On a drone's landing gear, a cross brace ties the two skids together. I need half of the clamp that joins brace to leg; a mirrored half closes against it on the plane through both tube axes.

Take the crossing of the axes as datum. The leg is a 25 mm tube. The brace is a 20 mm tube, at 82 degrees to the leg's upper part, and its end stops just short of the leg. Both have 4.3 mm holes square to the joint plane: the leg's at the datum, the brace's 42 mm out along its axis. The brace's angle varies a little from one bent leg to the next.

A hard landing puts up to 300 N along the brace. The clamp must go on and come off with the legs in place. Outdoor use, with chemicals. 2,000 of this half a year.

Two half shells let the clamp close round tubes that are already fitted, so this part is a half shell, moulded in glass-filled nylon and parted at its joint face.

The leg's bore is 25 mm, and the half stops 0.2 mm short of the joint plane. The bolts can thus pull the shells tight on the leg. The brace's bore is 20.8 mm, which leaves room for the scatter in angle; its bolt carries the load. Half of 300 N on a 4 mm bolt in 3.6 mm of nylon is about 10 MPa.

The shell is 3 mm thick, 56 mm long on the leg and reaches 54 mm along the brace. A 3.5 mm web fills the corners and takes two M4 clamping bolts, one above the brace and one below. Round pads with 3 degrees of draft give the two tube bolts flat seats.

The model, in CadQuery:

```python
"""Tee half A."""

import math
import cadquery as cq

SKID_D = 25
BRACE_D = 20
TEE_ANGLE, TEE_LENGTH, TEE_REACH, TEE_WALL, TEE_GAP = 82, 56, 54, 3, 0.4
TEE_BOLTS, TEE_BRACE_BOLT = ((22, 23), (23, -17)), 42


def outline(points):
    """A closed outline; a third number rounds that corner."""
    corners = [p[:2] for p in points]
    sketch = cq.Sketch().polygon([*corners, corners[0]])
    for p in points:
        if len(p) > 2:
            sketch = sketch.reset().vertices(cq.NearestToPointSelector((*p[:2], 0))).fillet(p[2])
    return sketch.reset()


def turned(points):
    """A section (radius, z) revolved about z."""
    return cq.Workplane("XZ").polyline(points).close().revolve(360, (0, 0), (0, 1))


def along_branch(body):
    """A body standing on z, tilted onto the branch."""
    return body.rotate((0, 0, 0), (0, 1, 0), TEE_ANGLE)


TEE_FLANGE, TEE_PAD, TEE_LEG_PAD = TEE_GAP / 2 + 3.5, BRACE_D / 2 + TEE_WALL + 1, SKID_D / 2 + TEE_WALL + 0.5
TEE_BORE = BRACE_D + 0.8


def tee_bores():
    skid = cq.Workplane("XY").circle(SKID_D / 2).extrude(TEE_LENGTH, both=True)
    brace = cq.Workplane("XY").circle(TEE_BORE / 2).extrude(TEE_LENGTH + 5)
    return skid.union(along_branch(brace))


leg, arm, half = SKID_D / 2, TEE_BORE / 2, TEE_LENGTH / 2
angle = math.radians(TEE_ANGLE)
bolt = (TEE_BRACE_BOLT * math.sin(angle), TEE_BRACE_BOLT * math.cos(angle))

tee = turned([(0, -half - 1), (leg + TEE_WALL, -half), (leg + TEE_WALL, half), (0, half + 1)])
tee = tee.union(along_branch(turned([(0, 0), (arm + TEE_WALL, 0), (arm + TEE_WALL, TEE_REACH), (0, TEE_REACH + 1)])))

# outlines (x, z); the XZ normal is -y, so a negative extrusion goes toward +y
flange = outline([(0, -half + 1), (leg + 10, -half + 1, 8), (TEE_REACH - 2, -4), (TEE_REACH - 14, 16),
                  (leg + 15, half + 1, 5), (leg + 3, half + 1, 2), (leg, half - 2), (0, half - 2)])
tee = tee.union(cq.Workplane("XZ").placeSketch(flange).extrude(-TEE_FLANGE, taper=3))
tee = tee.union(cq.Workplane("XZ").center(*bolt).circle(11 / 2).extrude(-TEE_PAD, taper=3))
tee = tee.union(cq.Workplane("XZ").circle(11 / 2).extrude(-TEE_LEG_PAD, taper=3))

tee = tee.intersect(cq.Workplane("XZ", origin=(0, TEE_GAP / 2, 0)).rect(200, 200).extrude(-50))
tee = tee.cut(tee_bores())
tee = tee.cut(cq.Workplane("XZ").pushPoints([*TEE_BOLTS, bolt, (0, 0)]).circle(4.5 / 2).extrude(-TEE_LEG_PAD - 1))

result = tee
```
